A bevel pinion brings power into a robot's wrist. It needs a holder for its two bearings, which also centres the wrist on the forearm. Distances run rearward from the axis of the wheel that the pinion drives.

- Wheel: 41 mm in radius.
- Pinion shaft bearings, taper roller, 25 × 47 × 15 mm: one from 46 to 61, one from 89.5 to 104.5, thrust faces toward each other.
- Shaft seal 25 × 47 × 5 mm, behind them.
- Wrist housing, aluminium: 90 mm bore from 90 to 122, then 98 mm to its end at 128.
- Forearm: O-ring seat, 106 mm wide, from 128 to 130.4, then a 98 mm pilot to 134.
- A 36 mm drive tube reaches in to 117.
- Peak tooth force 3.2 kN, 35 mm from the wheel's axis.
- Oil on the wheel's side only; the housing gets warm.
- Yearly need: 1,500.

Bearings and wrist joint share one axis, so one turned piece can hold them all true. I use 6061-T6: it grows with the housing, and a tight fit between the two stays tight when warm.

The body is 90.05 mm in a 90 mm bore. It goes into the warmed housing and needs no screws. Behind it a collar of 97.96 mm lies half in the housing and half in the forearm. It centres one on the other and cannot move once they are joined.

The front nose, 60 mm wide, brings the first bearing close to the pinion's teeth. It ends at 46, which leaves 5 mm to the wheel.

Between the bearings a 41 mm bore leaves a shoulder for each outer ring. Their seats are 0.03 mm tight. The steel rings grow less than the aluminium, so 40 K of warmth takes about 0.02 mm of that and leaves 0.01 mm at nominal sizes. A wide seat and a small ring can take another 0.025 mm, so a warm ring may be slack, and shift, by up to 0.02 mm. I accept that: the tooth force doesn't travel round the outer rings, so it doesn't make them creep, and the rollers press them against their shoulders. The rear seat runs on to 113, so the seal fits in the same bore. Beyond it the bore opens to 72 mm, well clear of the drive tube.

The part in FreeCAD (millimetres):

```python
"""Input carrier."""

import FreeCAD as App
import Part
from FreeCAD import Vector

LEAD_IN = 0.5
CUP_TIGHT = 0.03
CARRIER_PILOT, CARRIER_BODY = 98, 90
INPUT_CUPS = (61, 89.5)
CUP_SEAT = 47 - CUP_TIGHT
# start, outside, inside
CARRIER = (46, [(60, 92), (CARRIER_BODY + 0.05, 122), (CARRIER_PILOT - 0.04, 134)], [(CUP_SEAT, INPUT_CUPS[0]), (41, INPUT_CUPS[1]), (CUP_SEAT, 113), (72, 134)])  # it goes into the warmed housing


def spun(profile):
    """Revolves (radius, z) points about z."""
    points = [Vector(r, 0, z) for r, z in profile]
    face = Part.Face(Part.makePolygon(points + points[:1]))
    return face.revolve(Vector(0, 0, 0), Vector(0, 0, 1), 360)


def contour(start, steps, sign):
    """(radius, z) along stepped diameters, with a lead-in at each end and open shoulder. sign: 1 outside, -1 inside."""
    points, z = [], start
    ends = [start] + [end for _, end in steps]
    for k, (d, end) in enumerate(steps):
        for level, other, way in ((z, k - 1, 1), (end, k + 1, -1)):
            free = not 0 <= other < len(steps) or (sign * (d - steps[other][0]) > 2.5 * LEAD_IN and ends[other + 1] - ends[other] > 2.2)
            lead = [(d / 2 - sign * LEAD_IN, level), (d / 2, level + way * LEAD_IN)][::way]
            points += lead if free and end - z > 1.5 else [(d / 2, level)]
        z = end
    return points


def turned(start, outside, inside):
    return spun(contour(start, outside, 1) + contour(start, inside, -1)[::-1])


carrier = turned(*CARRIER)

result = carrier
Part.show(result)
```
